This is the middle of a robot's driven arm, between a casting at the shoulder and one at the elbow, both of stainless steel. The axes are 350 mm apart. The shoulder casting ends 62 mm from the shoulder axis, and the elbow casting ends 48 mm short of the elbow axis. Both castings will be shaped to suit this part's ends, and the joints must carry the full section. The drive puts up to 480 N m on the shoulder, which falls evenly to nothing at the elbow, and up to 2,000 N along the arm. Both reverse in every cycle for years. Other arms pass 44 mm either side of its centre line. The hall is dry and the arm is wiped down. 300 are needed a year.

The length follows from the axes: 350 − 62 − 48 = 240 mm. A round tube of stainless 304 welds to the castings and needs no paint that could flake. It is sawn from stock, then its ends are faced and bevelled.

With 70 mm outside diameter it keeps 9 mm from the passing arms. The wall is set by fatigue in the weld nearest the shoulder. The moment there is 480 × 288/350 = 395 N m. On a 5 mm wall that gives 25.5 MPa, a range of 51 when reversed. A butt weld backed from inside bears about 52. A 4 mm wall would see 61. On 5 mm the pull along the arm adds 4, which makes 55 and misses by 3 MPa. So the wall is 6 mm, grown inwards to a bore of 58 mm, which both castings must suit. Bending and pull then come to 44.4 + 3.3 = 48, to be proved in fatigue.

To weld through the whole wall, each end has a 30° bevel that leaves a root face of 1 mm at the bore. The bore stays plain, so a spigot on the casting can back the weld.

The model, in CadQuery:

```python
"""Upper tube. Along z, with both ends bevelled for welding; z = 0 is the shoulder end, 62 from the shoulder axis."""

import math
import cadquery as cq

UPPER_ARM = 350
UPPER_D, UPPER_WALL = 70, 6  # the wall is sized for fatigue at the shoulder's seam, under bending and pull
BEVEL_ANGLE, ROOT_FACE = 30, 1  # on the tube and on both castings: a 60 degree V after ISO 9692-1, backed by the spigot
HUB_END_X = 62
FORK_SEAM_X = -48  # the end of the elbow casting, from the elbow axis


def tan(angle):
    return math.tan(math.radians(angle))


UPPER_TUBE_L = UPPER_ARM - HUB_END_X + FORK_SEAM_X
ROOT_R, BEVEL_L = UPPER_D / 2 - UPPER_WALL + ROOT_FACE, (UPPER_WALL - ROOT_FACE) * tan(BEVEL_ANGLE)

r = UPPER_D / 2
tube = (
    cq.Workplane("XZ")
    .polyline([
        (r - UPPER_WALL, 0),
        (ROOT_R, 0),
        (r, BEVEL_L),
        (r, UPPER_TUBE_L - BEVEL_L),
        (ROOT_R, UPPER_TUBE_L),
        (r - UPPER_WALL, UPPER_TUBE_L),
    ])
    .close()
    .revolve(360, (0, 0, 0), (0, 1, 0))
)

result = tube
```
